We need a cushion for the end of an air slide's outward stroke. It travels on the 12.65 mm rod, against the piston's front face, which is flat out to 29.5 mm diameter. It strikes the end of a tube whose flat face runs from 14.6 to 31.4 mm diameter.

Each stroke brings 0.63 J, with up to 1.1 kN still driving the piston. Keep the peak force under 4 kN. Up to 8 mm of length is free for it; the tube will be cut to suit. It should stay against the piston by itself when the slide draws back, and be easy to replace. It lives in nitrile-safe grease and air, 5 to 50 °C. Quantity: 600 a year, one per slide.

Thickness is the real choice. The pad is 29.5 mm across, so it stays within the piston's flat and touches the tube on 516 mm². For 90 Shore A urethane I assume a modulus of 30 to 45 MPa.

At 45 MPa, 6.35 mm sheet has a stiffness of 45 x 516 / 6.35 = 3.7 kN/mm. Setting ½kx² = 0.63 J + 1.1 kN x x gives 0.96 mm of squeeze and 3.5 kN. Sheet of 3.2 mm would reach 4.3 kN, over the limit. At 30 MPa the pad squeezes 1.3 mm, a fifth of its thickness. The modulus and the life are still to be tested.

The hole is 12.4 mm, 0.25 mm smaller than the rod, so the pad grips it and stays with the piston. A flat washer needs no mould: a steel-rule die cuts it from sheet.

CAD program (build123d, mm):

```python
"""Piston bumper. Ends the extension; full payload, speed and pressure squeeze it by about a sixth."""

from build123d import *

LEAD_IN = 0.5
PISTON_LIP_D = 30.5  # the piston's front end, before its 0.5 mm chamfer
PAD_D, PAD_HOLE, PAD_T = PISTON_LIP_D - 2 * LEAD_IN, 12.4, 6.35  # the piston's bumper, stretched onto the rod
d = PAD_D
hole = PAD_HOLE
thickness = PAD_T

with BuildPart() as disc:
    with BuildSketch():
        Circle(d / 2)
        Circle(hole / 2, mode=Mode.SUBTRACT)
    extrude(amount=thickness)

result = disc.part
```
